Everything that plugs into a robot's base goes through one plate behind its plastic hood. The same plate carries the electronics.

Widths are from the robot's middle, heights from the floor. The hood holds the plate with M4 screws from outside, at -124, 0 and 124 mm, heights 27 and 165 mm. A flat gasket 15 mm wide seals its rim. Six push buttons with M6 bushes come through at a height of 149 mm, 17 mm apart, from 15.5 to 100.5 mm.

To be fitted: a power connector with a body of 34 x 82 mm and M4 screws on 32 x 103 mm; two M25 fittings and one M12; two M6 earth screws; boards of 110 x 34 and 110 x 62 mm on M3 standoffs; a battery strap with M4 screws 76 mm apart.

Plugs get pulled hard. The plate is part of the earth path. 1,500 a year.

The plate must conduct, hold threads and stay flat when someone drags on a plug. I use 4 mm S355, laser cut and zinc plated, which leaves a conducting surface for the earth screws. At 4 mm an M4 thread has nearly six turns and an M3 eight, so twelve M4 and eight M3 holes are tapped straight into the sheet and need no nuts.

The outline is 264 x 152 mm, 8 mm beyond the outer screws at the sides. The buttons fix the small board at the top of one half. The larger board and the battery go below it. That leaves the other half for the connectors.

The power connector gets an opening of 36 x 86 mm. The M25 fittings get 25.4 mm holes and the M12 a 12.4 mm hole, each held by a nut behind. Buttons and earth screws pass through 6.6 mm holes.

CAD program (build123d, mm):

```python
"""Connector panel."""

import math
from build123d import *

def polar(r, angle, about=(0, 0)):
    return about[0] + r * math.cos(math.radians(angle)), about[1] + r * math.sin(math.radians(angle))


def box(u0, v0, u1, v1):
    return [(u0, v0), (u1, v0), (u1, v1), (u0, v1)]


def centred(w, h, at=(0, 0)):
    return box(at[0] - w / 2, at[1] - h / 2, at[0] + w / 2, at[1] + h / 2)


def moved(points, by=(0, 0), angle=0):
    c, s = polar(1, angle)
    return [(by[0] + u * c - v * s, by[1] + u * s + v * c) for u, v in points]


CLEARANCE = {3: 3.4, 4: 4.5, 5: 5.5, 6: 6.6, 8: 9, 10: 11, 12: 13.5}
SHEET = 4
PANEL = box(-132, 20, 132, 172)
PANEL_SCREWS = [(y, z) for y in (-124, 0, 124) for z in (27, 165)]
POWER_SOCKET, SIGNAL_SOCKET, HOSE_SOCKET, EARTH_STUDS = (-88, 96), (-30, 62), (-30, 104), [(-30, 142), (-50, 142)]
DRAIN_SOCKET = (-4, 45)
POWER_PITCH = (32, 103)  # fixing holes of a size 16 B bulkhead housing
POWER_SCREWS = centred(*POWER_PITCH, POWER_SOCKET)
BRAKE_BOARD, BRAKE_BOARD_AT = (110, 34), (58, 140)
MEASURING_BOARD, MEASURING_BOARD_AT = (110, 62), (58, 88)
BUTTONS = [(17 * (k - 2.5), 9) for k in range(6)]
BATTERY_AT = (58, 40)
BATTERY_SCREWS = [(-38, 0), (38, 0)]


def across(axis, level):
    """The sketch plane across an axis: (y, z) across X, (x, z) across Y, (x, y) across Z."""
    return {"X": Plane.YZ.offset(level), "Y": Plane.XZ.offset(-level), "Z": Plane.XY.offset(level)}[axis]


def spot(axis, at, level, way=1):
    """A place whose z points along the axis (way 1) or against it."""
    plane = across(axis, level)
    return Location(Plane(plane.from_local_coords(at), plane.x_dir, getattr(Axis, axis).direction * way))


def outline(points, radius=0):
    """A polygon with round corners: one radius, a list of them, or a third number in a point."""
    radii = radius if isinstance(radius, list) else [p[2] if len(p) > 2 else radius for p in points]
    corners, edges = [], []
    for k, r in enumerate(radii):
        before, here, after = (Vector(*points[(k + i) % len(points)][:2]) for i in (-1, 0, 1))
        a, b = (before - here).normalized(), (after - here).normalized()
        half = math.radians(a.get_angle(b)) / 2
        corners.append((here + a * (r / math.tan(half)), here + (a + b).normalized() * (r / math.sin(half) - r), here + b * (r / math.tan(half))) if r else (here,))
    for corner, following in zip(corners, corners[1:] + corners[:1]):
        if len(corner) > 1:
            edges.append(Edge.make_three_point_arc(*corner))
        edges.append(Edge.make_line(corner[-1], following[0]))
    return Face(Wire(edges))


def slab(axis, face, start, end, mode=Mode.ADD):
    extrude(across(axis, start) * face, end - start, dir=getattr(Axis, axis).direction, mode=mode)


def rounds(axis, places, d, start, end, mode=Mode.ADD):
    with Locations(*[spot(axis, at, (start + end) / 2) for at in places]):
        Cylinder(d / 2, abs(end - start), mode=mode)


def holes(axis, places, d, start, end):
    rounds(axis, places, d, start, end, Mode.SUBTRACT)


def board_holes(size, at=(0, 0)):
    return centred(size[0] - 9, size[1] - 9, at)


PANEL_THREADS = {3: board_holes(BRAKE_BOARD, BRAKE_BOARD_AT) + board_holes(MEASURING_BOARD, MEASURING_BOARD_AT), 4: PANEL_SCREWS + POWER_SCREWS + moved(BATTERY_SCREWS, BATTERY_AT)}

with BuildPart() as panel:
    slab("Z", outline(PANEL, 6), 0, SHEET)
    slab("Z", outline(centred(36, 86, POWER_SOCKET), 3), 0, SHEET, Mode.SUBTRACT)  # cut-out for a size 16 B bulkhead housing
    holes("Z", [SIGNAL_SOCKET, HOSE_SOCKET], 25.4, 0, SHEET)
    holes("Z", [DRAIN_SOCKET], 12.4, 0, SHEET)
    holes("Z", moved(BUTTONS, BRAKE_BOARD_AT) + EARTH_STUDS, CLEARANCE[6], 0, SHEET)
    for m, places in PANEL_THREADS.items():
        holes("Z", places, m, 0, SHEET)

result = panel.part
```
